Under each of a drone's four motors, a round pod of 47.5 mm with a 44 mm opening holds a speed controller that carries 9 A in hover, and its underside needs closing, 12,000 times a year. Take the rotor axis as centre, x outward and z up from the pod's rim: the board's underside lies at z = 3, is held by two 2.2 mm tapping screws from below at (0, ±19), and gives its heat to a soft pad, 8 x 26 x 1.5 mm, centred at x = 5.3, that wants a squeeze of a fifth. An aerial housing hangs from a flat face at z = -4, with 2.2 mm screws at (16, ±6) and a thin coaxial lead at (19, 0); the pod rises 8° outward and leans 5° sideways, to one hand on two arms and to the other hand on the other two, and drizzle gets in.

The controller's heat must leave a closed pod, so the cover is the heat sink. Die-cast A380 conducts well and brings every hole out of the die without drilling.

A raised land, 8 x 27 mm, ends at z = 1.8. It leaves 1.2 mm below the board, which squeezes the 1.5 mm pad by a fifth. A pocket under the land keeps the metal near 1.5 mm, like the floor, so there is no thick lump to shrink.

Two pillars of 5.6 mm reach up to z = 3 and clamp the board with the same screws that hold the cover. The rim is a flat ring that sits on the pod's wall.

Three 2.6 mm holes serve the aerial's screws and lead. A fourth, at x = -17, drains the pod: with the arm rising outward, water gathers on the inboard side. The sideways lean puts the lowest place some 30° round from the hole, to either hand, so a puddle up to 1 mm deep stays, over 4 mm below the board. A hole to each hand instead, at (-14.4, ±9), would suit all four arms as well, but lower the puddle by only 0.4 mm.

The part in CadQuery (millimetres):

```python
"""Pod cover. Z runs up the rotor axis, and the pod's rim, the brief's z = 0, lies at z = -14 here."""

import math
import cadquery as cq


def slope(degrees):
    return math.tan(math.radians(degrees))


DRAFT = 1
POD_D = 48
POD_RIM = -14
POD_BOTTOM = -18
POD_SCREWS = [(0, -19), (0, 19)]
ESC_Z = -11
PAD_X = 5.3
PAD_SIZE = (8, 26, 1.5)
PAD_GAP = 1.2
POD_FLOOR, POD_DRAIN = POD_BOTTOM + 1.5, (-17, 0)
AERIAL_SCREWS = [(16, -6), (16, 6)]
COAX_WAY = (19, 0)


def prism(width, length, z0, z1, draft, r):
    """A rounded rectangle at z0, extended to z1, where it is smaller by the draft."""
    less = abs(z1 - z0) * slope(draft)
    start = cq.Sketch().rect(width, length).vertices().fillet(r)
    end = cq.Sketch().rect(width - 2 * less, length - 2 * less).vertices().fillet(r - less)
    return (
        cq.Workplane("XY", origin=(PAD_X, 0, z0))
        .placeSketch(start, end.moved(cq.Location(cq.Vector(0, 0, z1 - z0))))
        .loft(ruled=True)
    )


def rounds(d, z0, z1, spots, draft):
    """Round bosses or holes of diameter d at z0, smaller by the draft at z1."""
    return (
        cq.Workplane("XY", origin=(0, 0, z0))
        .pushPoints(spots)
        .circle(d / 2)
        .extrude(z1 - z0, taper=draft)
    )


land = (PAD_SIZE[0], PAD_SIZE[1] + 1)
cover = (
    cq.Workplane("XZ")
    .polyline([
        (0, POD_BOTTOM),
        (21.5, POD_BOTTOM),
        (POD_D / 2 - 0.4, POD_RIM - 1.2),
        (POD_D / 2 - 0.4, POD_RIM),
        (21.9, POD_RIM),
        (20.6, POD_FLOOR),
        (0, POD_FLOOR),
    ])
    .close()
    .revolve(360, (0, 0), (0, 1))
)

# A raised land takes the controller's heat, and a hole on the low, inboard side drains the pod
cover = (
    cover
    .union(prism(land[0], land[1], ESC_Z - PAD_GAP, POD_FLOOR, -4 * DRAFT, r=1.5))
    .cut(prism(land[0] - 2.4, land[1] - 2.4, POD_BOTTOM, ESC_Z - PAD_GAP - 1.5, 4 * DRAFT, r=1))
    .union(rounds(5.6, POD_FLOOR, ESC_Z, POD_SCREWS, 3 * DRAFT))
    .cut(rounds(2.9, POD_BOTTOM, ESC_Z, POD_SCREWS, 1.5 * DRAFT))
    .cut(rounds(2.6, POD_BOTTOM, POD_FLOOR, AERIAL_SCREWS + [COAX_WAY, POD_DRAIN], 2 * DRAFT))
)

result = cover
```
